Background: a vehicle's steering turntable is screwed under the inner ring of a slewing bearing. The steering pinion rides on the turntable and meshes with a gear centred on that bearing. The screws have clearance, so a separate part has to centre the turntable.

- Turntable: 11 mm thick, with a machined 82 mm bore on the steering axis.
- Bearing inner ring: bore 86 mm, lying on the turntable's top face.
- A cable drum's neck, 73.4 mm in diameter, passes down through the middle. The drum's shoulder rests on the new part's top, 10 mm above the turntable, and reaches out to 82 mm diameter.
- The two bores must agree closely enough that the gears' backlash changes by less than 0.02 mm.
- The wheel pushes sideways with up to 1.8 kN. The screws carry this by friction.
- Indoor use; 60 a year.

Two bores on one axis call for one ring with two seats, so I turn it from S235 tube and cut both seats in one chucking. They then run true to each other without any setting.

The lower seat is 82.06 mm and is pressed into the turntable over its full 11 mm. The upper seat is 85.97 mm and slides into the bearing with 0.03 mm of play. That play allows an offset of 0.015 mm, which changes the backlash by 2 × 0.015 × tan 20° = 0.011 mm.

The step between the seats comes to rest on the turntable's top face and sets the height. The sleeve stands 10 mm above it, where the drum's shoulder sits.

A 74 mm bore leaves 0.3 mm round the drum's neck and a wall of 4 mm at the pressed seat. Chamfers of 1.5 mm in the bore lead the neck in, and 1 mm at the top leads the bearing on. Zinc plating suits indoor use.

The model, in CadQuery:

```python
"""Centring sleeve. Pressed into the turntable, it centres it in the slewing ring, and so sets the gears' centre distance."""

import cadquery as cq

TABLE_T = 11
SLEEVE_SEAT, SLEEVE_BORE, SLEEVE_UP = 82, 74, 10
SLEW_BORE = 86

bore, seat, pilot = SLEEVE_BORE / 2, SLEEVE_SEAT / 2 + 0.03, SLEW_BORE / 2 - 0.015

result = (
    cq.Workplane("XY")
    .circle(seat).circle(bore).extrude(TABLE_T)
    .faces(">Z").workplane()
    .circle(pilot).circle(bore).extrude(SLEEVE_UP)
    .faces("<Z or >Z").edges(cq.selectors.RadiusNthSelector(0)).chamfer(1.5)
    .faces("<Z").edges(cq.selectors.RadiusNthSelector(-1)).chamfer(0.5)
    .faces(">Z").edges(cq.selectors.RadiusNthSelector(-1)).chamfer(1)
)
```
